A 5 kg drone lands on two legs and its tail. This is the right-hand leg. It should spring at touchdown and, in a worse landing, break before the body does.

Measure from the centre of the socket's mouth in the body.
- Ground contact: 83 mm outboard, 68 aft, 88 below.
- Socket: goes straight up 30 mm, with round ends; 36.2 fore and aft by 6.5 across at its top, widening 0.6° a side toward the mouth. Silicone that peels holds the leg in it.
- Just below the mouth the leg passes an opening in the foam that reaches 10.6 outboard and 26 aft, until it leaves the belly about 12 mm down.

At 1 m/s the foot takes 134 N upward. It is used outdoors, damp, from −12 to 50 °C, and the operator replaces it. 600 a year.

The foot stands 83 mm outboard of its socket, so 134 N bends the root with 11 N m. A blade suits this: it springs up and down and is stiff fore and aft. I mould it in glass-filled nylon, with one thickness across each section so that it cools evenly.

It grows from 7 × 4 mm at the foot to 36 × 6.3 mm at the root. Plain bending then stays between about 42 and 50 MPa along the blade, and the whole length works as a spring. The bend and the twist from the aft sweep add to that. I estimate a peak just under 100 MPa, against about 110 for damp material at 23 °C. At 50 °C that falls to about 90. The blade is then about a quarter less stiff, and the force goes with the root of the stiffness: 134 × √0.75 = 116 N, or about 86 MPa. That leaves hardly any margin, so a drop test with a damp leg at 50 °C must confirm it.

The blade runs on into the socket at full section for 30 mm, with no step to start a crack. A 0.8 mm chamfer leads it in.

The model, in build123d:

```python
"""Starboard leg, drawn to port and mirrored. X runs to port from the aircraft's centre plane, Y aft from its nose, Z up from the ground contact.
The centre of the socket's mouth lies at (-56, 314, 88)."""

import functools
import math
from build123d import *

def even(rows, count):
    """Rows at steps that shorten toward both ends, on curves that pass through the given ones and never overshoot them."""
    steps = [math.hypot(b[0] - a[0], max(abs(v - u) for u, v in zip(a[1:4], b[1:4]))) for a, b in zip(rows, rows[1:])]
    rates = [[(v - u) / h for u, v in zip(a, b)] for a, b, h in zip(rows, rows[1:], steps)]
    slopes = [rates[0], *([2 * p * q / (p + q) if p * q > 0 else 0 for p, q in zip(a, b)] for a, b in zip(rates, rates[1:])), rates[-1]]
    out = []
    for i in range(count):
        u = i / (count - 1)
        s, k = sum(steps) * (u - 0.1 * math.sin(2 * math.pi * u)), 0
        while k < len(steps) - 1 and s > steps[k]:
            s, k = s - steps[k], k + 1
        t, h = s / steps[k], steps[k]
        out.append([(1 + 2 * t) * (1 - t) ** 2 * a + t * (1 - t) ** 2 * h * p + t * t * (3 - 2 * t) * b + t * t * (t - 1) * h * q
                    for a, b, p, q in zip(rows[k], rows[k + 1], slopes[k], slopes[k + 1])])
    return out


LEG = [(0, 139, 382, 2, 3.5), (19, 120, 364, 2.45, 8.5), (40, 100, 348, 2.8, 13), (59, 79, 334, 3, 17), (72, 64.5, 323.5, 3.15, 18), (82, 57.2, 315.6, 3.15, 18), (87.5, 56, 314, 3.15, 18)]  # z, x, y, half thickness, half chord
TANG_FOOT, TANG_X, TANG_Y, TANG_HALF, TANG_CHORD = LEG[-1]  # the blade runs on into its socket at full section
TANG_TOP = 118


@functools.cache
def make_port_leg():
    # A sprung blade, of one thickness across its chord so that it moulds sound
    rows = even(LEG, 13)
    slopes = [*((b[1] - a[1]) / (b[0] - a[0]) for a, b in zip([rows[0], *rows], rows[1:])), 0]
    with BuildPart() as leg:
        for (z, x, y, thick, chord), slope in zip(rows, slopes):
            with BuildSketch(Plane.XY.offset(z)):
                with Locations((x, y)):
                    SlotOverall(2 * chord, 2 * thick * math.hypot(1, slope), rotation=90)
        loft()
        extrude(leg.faces().sort_by(Axis.Z)[-1], amount=TANG_TOP - TANG_FOOT)
        chamfer(leg.edges().group_by(Axis.Z)[-1], 0.8)
    return leg.part


part = make_port_leg()

with BuildPart() as piece:
    add(part)
    mirror(about=Plane.YZ, mode=Mode.REPLACE)

result = piece.part
```
